We need the XII for a large wall clock that is read across a hotel lobby, so make it at least 90 mm high. It is glued flat on the clock's face, upright above the centre, and should read as gold.

Measured from the clock's centre, the face is free between radius 144, where a window begins, and radius 319, where a wall stands. The minute hand sweeps 26 mm in front of the face.

One 2.9 mm tapping screw comes through the face from behind, on the vertical centreline at radius 177.5, and stands out 3 mm. It helps to hold a plate behind the face, so the numeral must give its thread a grip, and it must not show in front. The numeral has to go on as a single piece, without a template for loose strokes. Dry indoor air; 3,000 a year.

One piece means the four strokes have to be tied together. Two curved bars do this, concentric with the clock: the foot at radius 173 to 182 and the head at 275 to 284. The numeral is 111 mm high on its centreline.

It is cut from 6 mm MDF and painted gold. The strokes are about 11 mm wide and the bars 9 mm, so every web is wider than the board is thick and won't snap in handling.

The foot bar is placed so that the screw meets the middle of its width. A 2 mm pilot, 3.5 mm deep, takes the 3 mm of thread and leaves 2.5 mm of board in front, so nothing shows. It has 3.5 mm of material on either side.

At 6 mm the numeral stays 20 mm behind the minute hand.

The model, in FreeCAD:

```python
"""Numeral XII."""

import FreeCAD as App
import Part
from FreeCAD import Vector

NUMERAL_IN, NUMERAL_OUT, SERIF, NUMERAL_T = 173, 284, 9, 6
NUMERALS = {"XII": (90, 86, 95, 11.5, [(-5.5, -35), (-31.5, -10.5), (10, 10), (33.5, 33.5)]),
            "III": (0, 76, 76, 13.5, [(-24.5, -24.5), (0, 0), (24.5, 24.5)]),
            "VI": (270, 62, 89, 13.5, [(-16.5, -31), (-13, -3), (16.5, 28)]),
            "IX": (180, 78, 78, 14, [(-25.5, -25.5), (21, -2.5), (-5.5, 24)])}
SMALL_PILOT = 2
EAR_R = NUMERAL_IN + SERIF / 2
TIP_L = 3.5
name = "XII"

_, foot_w, head_w, stroke, strokes = NUMERALS[name]
low, high = NUMERAL_IN + SERIF, NUMERAL_OUT - SERIF


def ring(inner, outer):
    return Part.makeCylinder(outer, NUMERAL_T).cut(Part.makeCylinder(inner, NUMERAL_T))


band = ring(low - 1, high + 1)
parts = []
for foot, head in strokes:
    over = (head - foot) * SERIF / (high - low)
    points = [Vector(foot - over - stroke / 2, NUMERAL_IN, 0), Vector(foot - over + stroke / 2, NUMERAL_IN, 0),
              Vector(head + over + stroke / 2, NUMERAL_OUT, 0), Vector(head + over - stroke / 2, NUMERAL_OUT, 0)]
    outline = Part.makePolygon(points + points[:1])
    parts.append(Part.Face(outline).extrude(Vector(0, 0, NUMERAL_T)).common(band))

for r, width in ((NUMERAL_IN, foot_w), (high, head_w)):
    box = Part.makeBox(width, NUMERAL_OUT + 1, NUMERAL_T, Vector(-width / 2, 0, 0))
    parts.append(ring(r, r + SERIF).common(box))

numeral = parts[0].multiFuse(parts[1:]).removeSplitter()

pilot = Part.makeCylinder(SMALL_PILOT / 2, TIP_L, Vector(0, EAR_R, 0))
result = numeral.cut(pilot)
Part.show(result)
```
